Dirt on a grease nipple ends up in the bearing, so the nipple needs a cover that comes off by hand and can't be lost.

Heights are from the 12 mm flat that the nipple screws down on. The nipple has a round collar 6.9 mm across up to 2.0; a hexagon, 7 across flats, from 2.0 to 4.0; then a 4.9 mm neck. Its cone head is widest, 6.3 to 6.5 mm, from 7.8 to 8.9, and ends at 11.5. The cover may be put in place before the nipple is screwed in. When it is off, a gun coupler has to reach the head.

Expect grease, sun, hose water and -20 to 80 °C. The only loads are fingers and vibration. One per bearing unit, 100,000 a year.

Cup, tether and eye are one moulding, so nothing can be lost and nothing is assembled. LDPE is soft enough to snap and bend many times, and cool grease does it little harm; its grip at 80 °C is to be tested. Plain LDPE turns brittle in the sun, and the strap would crack, so the grade must be UV-stabilised.

The eye has a 7 mm hole. The nipple's thread and collar pass through it, and the hexagon, 8.1 mm over its corners, then traps it. It is 0.9 mm thick and the collar is 2 mm high, so it is not clamped.

Inside the cup a bead of 6.1 mm bore snaps under the head. It stands in 0.2 mm, which still catches a 6.3 mm head by 0.1 a side, and is shallow enough to strip off the core pin. A rim of 9 mm at the top gives fingers a hold.

The strap is 2.5 x 0.9 mm and is moulded as a loop reaching 12 mm out, long enough for the cup to lift off and hang aside. Two side slides form the outside.

The part in CadQuery (millimetres):

```python
"""Nipple cap. Cup, tether and eye in one; the tether is moulded as the loop that it forms in use"""

import math
import cadquery as cq

NIPPLE_TOP = 11.5
HEAD_D = 6.5
HEAD_Z = 7.8
HEAD_LAND = 1.1
CAP_D, CAP_RIM_D, CAP_MOUTH_Z, CAP_WALL, CAP_BEAD = 8.6, 9, 4.2, 0.9, 0.2  # the bead still catches under the smallest head, 6.3
EYE_D, EYE_HOLE, EAR_REACH, STRAP_WIDTH, CAP_DRAFT = 10, 7, 7, 2.5, 1
STRAP_REACH = 11.5
STRAP_TOP = 8
STRAP_BEND = 2.5


def make_cap_room():
    """The hollow of the cap and its eye, with the bead that catches under the nipple's head"""
    r, bead = HEAD_D / 2, HEAD_D / 2 - CAP_BEAD
    return (
        cq.Workplane("XZ")
        .polyline([(0, 0), (EYE_HOLE / 2, 0), (r, HEAD_Z - 2), (bead, HEAD_Z - 1), (bead, HEAD_Z - 3 * CAP_BEAD),
                   (r, HEAD_Z), (r, HEAD_Z + HEAD_LAND), (bead, NIPPLE_TOP), (0, NIPPLE_TOP)])
        .close()
        .revolve(360, (0, 0, 0), (0, 1, 0))
    )


def make_strap():
    """The tether, a flat band with square ends, bent twice on its way from the eye to the cup"""
    half = CAP_WALL / 2
    inner, outer = STRAP_BEND - half, STRAP_BEND + half
    corner_z = STRAP_TOP - 2 * STRAP_BEND
    slope = math.atan2(corner_z - 0.5, STRAP_REACH - cup)
    turn = math.pi / 2 - slope
    dx, dz = half * math.sin(slope), half * math.cos(slope)
    low, high = corner_z + STRAP_BEND * math.tan(turn / 2), STRAP_TOP - STRAP_BEND

    def bend(z, radius, angle):
        """A point on the bend whose centre is at height z"""
        return STRAP_REACH - STRAP_BEND + radius * math.cos(angle), z + radius * math.sin(angle)

    return (
        cq.Workplane("XZ")
        .moveTo(cup + dx, 0.5 - dz)
        .lineTo(*bend(low, outer, -turn))
        .threePointArc(bend(low, outer, -turn / 2), bend(low, outer, 0))
        .lineTo(*bend(high, outer, 0))
        .threePointArc(bend(high, outer, math.pi / 4), bend(high, outer, math.pi / 2))
        .lineTo(hole, STRAP_TOP + half)
        .lineTo(hole, STRAP_TOP - half)
        .lineTo(*bend(high, inner, math.pi / 2))
        .threePointArc(bend(high, inner, math.pi / 4), bend(high, inner, 0))
        .lineTo(*bend(low, inner, 0))
        .threePointArc(bend(low, inner, -turn / 2), bend(low, inner, -turn))
        .lineTo(cup - dx, 0.5 + dz)
        .close()
        .extrude(STRAP_WIDTH / 2, both=True)
    )


room, top = make_cap_room(), NIPPLE_TOP + CAP_WALL
cup, rim, eye, hole = CAP_D / 2, CAP_RIM_D / 2, EYE_D / 2, HEAD_D / 2
fall = (eye - hole) * math.tan(math.radians(CAP_DRAFT))

cup_profile = (
    cq.Sketch()
    .polygon([(0, CAP_MOUTH_Z), (cup, CAP_MOUTH_Z + 2 * fall), (cup, NIPPLE_TOP - 0.4), (rim, NIPPLE_TOP),
              (rim, top - 2 * fall), (0, top), (0, CAP_MOUTH_Z)])
    .vertices(cq.selectors.NearestToPointSelector((cup, CAP_MOUTH_Z, 0)))
    .fillet(CAP_WALL / 2)
)
cup_body = cq.Workplane("XZ").placeSketch(cup_profile).revolve(360, (0, 0, 0), (0, 1, 0))

eye_ring = (
    cq.Workplane("XZ")
    .polyline([(hole, 0), (eye, fall), (eye, CAP_WALL - fall), (hole, CAP_WALL)])
    .close()
    .revolve(360, (0, 0, 0), (0, 1, 0))
)

ear = (
    cq.Workplane(cq.Plane(origin=(0, hole, CAP_WALL / 2), xDir=(1, 0, 0), normal=(0, 1, 0)))
    .rect(STRAP_WIDTH, CAP_WALL - fall)
    .extrude(EAR_REACH - hole, taper=CAP_DRAFT)
)

result = eye_ring.union(ear).union(make_strap()).union(cup_body).cut(room)
```
